- The moving rod of a screw actuator that works a robot's ankle or waist.
- Datum: the bottom of the threaded socket in the screw's nut, at mid travel; distances run downward. Travel is 36 mm each way.
- Nut: an M14 × 1 thread, 10 mm deep, takes the tube. The nut is already inside the actuator when the tube is tightened.
- The 8 mm screw comes through the nut. With the rod drawn in, it reaches 74 mm past the datum.
- A bronze guide bush, 14.06 bore and 12 long, is fixed in the housing and ends at 60 mm.
- At 134 mm a rod end's M6 stud enters from below by 10 mm, with a jam nut against the tube, tightened to 6,000 N.
- Load: 1,150 N lasting and 3,000 N at peak, push and pull.
- Dry, dusty air. 120 a year.

The tube slides in bronze, so I want a hard-wearing bright surface with no coating to rub off. Stainless 303 is bright without a coating, and it turns freely, which counts at 120 a year. But it is soft, about 200 HB, so dust caught in the bronze can score it. If that shows, 17-4 PH hardened to 35 HRC does the same job and wears longer.

The outside is 14 mm. A 9 mm bore goes 80 mm deep from the nut's end, 6 more than the screw ever needs. Below that the tube stays solid for the M6 thread. The last 10 mm taper to 10 mm, close to the jam nut's width.

At the M14 thread's root, 3,000 N on about 65 mm² is 46 MPa. At the tapered tip, round the M6 thread, the jam nut's 6,000 N comes on top: if the whole push goes through the nut, it is 9,000 / 50 = 180 MPa. The first is low for 303. The second is still under its yield, 190 MPa at the least, but not by much.

To screw it home from outside, a bar goes through a 4.2 mm cross hole, 22 mm from the tip in the solid part. Even with the rod drawn in, that hole stays 14 mm outside the bush, so its edge never scrapes the bronze.

CAD program (build123d, mm):

```python
"""Push tube. Screwed home in the nut by a bar through its cross hole, and set with threadlocker.

z points up, and the datum, the bottom of the nut's socket, is at z = -166.
"""

import math
from collections import namedtuple
from build123d import *

PITCH = {2: 0.4, 2.5: 0.45, 3: 0.5, 4: 0.7, 5: 0.8, 6: 1.0, 8: 1.25}
CAP = "ISO4762"
Screws = namedtuple("Screws", "head d length grip seats")  # a seat's z points out of the hole
JAM_NUT = 3  # height of the thin M6 nut
ROD_LENGTH = 323
NUT_TOP, NUT_LENGTH = -140, 26
SCREW_D = 8
PUSH_TUBE = 14
EYE_SHOULDER = 18
EYE_THREAD = 15
EYE_FREE = 2  # thread left between the lower eye's shoulder and its jam nut
TUBE_END = EYE_SHOULDER + EYE_FREE + JAM_NUT - ROD_LENGTH
X = Vector(1, 0, 0)
Z = Vector(0, 0, 1)
ADD = Mode.ADD
CUT = Mode.SUBTRACT
HOME = Location()


def seat(at, out, x=None):
    """A frame at a point, with its z along out."""
    return Plane(origin=at, x_dir=x, z_dir=out).location


def joined(arcs):
    """The face inside a row of points and three-point arcs, with straight lines between them."""
    edges = []
    for this, following in zip(arcs, arcs[1:] + arcs[:1]):
        if len(this) == 3:
            edges.append(Edge.make_three_point_arc(*this))
        if (following[0] - this[-1]).length > 1e-6:
            edges.append(Edge.make_line(this[-1], following[0]))
    return Face(Wire(edges))


def outline(*corners):
    """A sketch through corners (u, v), or (u, v, radius) where they are rounded."""
    points, arcs = [Vector(*c[:2]) for c in corners], []
    for k, (corner, p) in enumerate(zip(corners, points)):
        if len(corner) == 2:
            arcs.append([p])
            continue
        a, b = (points[k - 1] - p).normalized(), (points[(k + 1) % len(points)] - p).normalized()
        half, r = math.acos(a.dot(b)) / 2, corner[2]
        arcs.append([p + a * (r / math.tan(half)), p + (a + b).normalized() * (r / math.sin(half) - r), p + b * (r / math.tan(half))])
    return joined(arcs)


def boss(seats, d, start, end, mode=ADD):
    with Locations(*[s * Pos(0, 0, (start + end) / 2) for s in (seats if isinstance(seats, list) else [seats])]):
        Cylinder(d / 2, abs(end - start), mode=mode)


def hole(seats, d, start, end):
    boss(seats, d, start, end, CUT)


def turned(*profile, at=HOME, mode=ADD):
    """A profile of corners (radius, z), revolved about the z of a frame."""
    axis = Plane(at)
    revolve(at * (Plane.XZ * outline(*profile)), Axis(axis.origin, axis.z_dir), mode=mode)


def thread_end(screws):
    return -screws.length - 2 * PITCH[screws.d]


def tap(screws, through=0):
    """Tapped holes: through a wall of that thickness, or blind with the tap drill running on."""
    if through:
        hole(screws.seats, screws.d, -screws.grip, -screws.grip - through)
        return
    pitch = PITCH[screws.d]
    hole(screws.seats, screws.d, -screws.grip, thread_end(screws))
    hole(screws.seats, screws.d - pitch, -screws.grip, thread_end(screws) - 2 * pitch)


TOMMY_HOLE = seat((PUSH_TUBE / 2, 0, TUBE_END + 22), X)

top, end, r, way = NUT_TOP - NUT_LENGTH, TUBE_END, PUSH_TUBE / 2, SCREW_D / 2 + 0.5
with BuildPart() as tube:
    turned((way, top), (r - 0.7, top), (r, top - 0.7), (r, end + 10), (5, end), (0, end), (0, top - 82.7), (way, top - 80))
    tap(Screws(CAP, 6, EYE_THREAD - EYE_FREE - JAM_NUT, 0, [seat((0, 0, end), -Z)]))
    hole(TOMMY_HOLE, 4.2, 0, -PUSH_TUBE)

result = tube.part
```
